- Holds an upright micrometer head on a vertical slide. The spindle stands on a fixed anvil below, so the bar carries the slide's weight.
- Datum: the micrometer's axis, at the height of the slide's ledge. +X points to the front.
- Micrometer: stem 9.5 diameter, 10 long; it must not turn or slip.
- The ledge has two M4 threads, 7.5 deep, at (2, ±36). Between y −32 and 32 it is open for the guides.
- Above the ledge the bar lies in a window 81 wide. The window's rear wall is at x −17, with 5.5 corner radii. Between the corners it starts 14 above the ledge, so a key can reach the bar from behind.
- A fixed column, its top reaching from x −18 to −4, stands 12.5 below the ledge at mid-travel. The bar must land on it as the lower stop.
- Load: 29 N steady, 50 N from the fingers.
- Quantity: 2 a year. Dry, some splashes.

The bar bridges a gap, grips a stem and serves as a stop. A plain block does all three: 20 x 80 x 10, milled from 6061-T6 bar and anodised.

The thickness equals the stem's 10 mm length, so the stem is held over its whole length in a reamed 9.5 hole. An M3 set screw from the rear edge locks it.

Strength is no issue. With 29 + 50 = 79 N midway between screws 72 apart, the moment is 79 × 72/4 = 1,420 N·mm. The section beside the stem is (20 − 9.5) × 10²/6 = 175 mm³, which gives 8 MPa.

The rear edge is at x −11. It therefore overlaps the column's top by 7 mm and stops the slide after 12.5 mm down. It also stays clear of the window's rounded corners, so the bar can keep square ends. At 80 long it has 0.5 mm a side in the window, and its 4.5 mm screw holes let the micrometer be aligned.

The part in CadQuery (millimetres):

```python
"""Micrometer bar. Its underside, on the ledge, is z = 0. The micrometer's axis is at x = 62, so x is 62 more here than in the brief."""

import cadquery as cq

CLEARANCE = {2.5: 2.9, 3: 3.4, 4: 4.5, 5: 5.5, 6: 6.6, 8: 9.0}
GUIDE_H = 8
STEM_D = 9.5
STEM_L = 10
COLUMN_W = 80
LIFT_SEAT = 58
LIFT_AXIS = LIFT_SEAT + GUIDE_H / 2
BAR_FROM, BAR_TO, BAR_SCREW_X, BAR_SCREWS = 51, 71, 64, 72

BAR_AT = [(BAR_SCREW_X, y) for y in (-BAR_SCREWS / 2, BAR_SCREWS / 2)]

top = cq.Workplane("XY", origin=(0, 0, STEM_L))
end = cq.Workplane("YZ", origin=(BAR_FROM, 0, STEM_L / 2))

result = (
    cq.Workplane("XY", origin=((BAR_FROM + BAR_TO) / 2, 0, 0))
    .box(BAR_TO - BAR_FROM, COLUMN_W, STEM_L, centered=(True, True, False))
    .copyWorkplane(top)
    .pushPoints([(LIFT_AXIS, 0)])
    .hole(STEM_D)
    .copyWorkplane(top)
    .pushPoints(BAR_AT)
    .hole(CLEARANCE[4])
    .copyWorkplane(end)
    .circle(3 / 2)
    .cutBlind(LIFT_AXIS - STEM_D / 2 - BAR_FROM + 0.5)
)
```
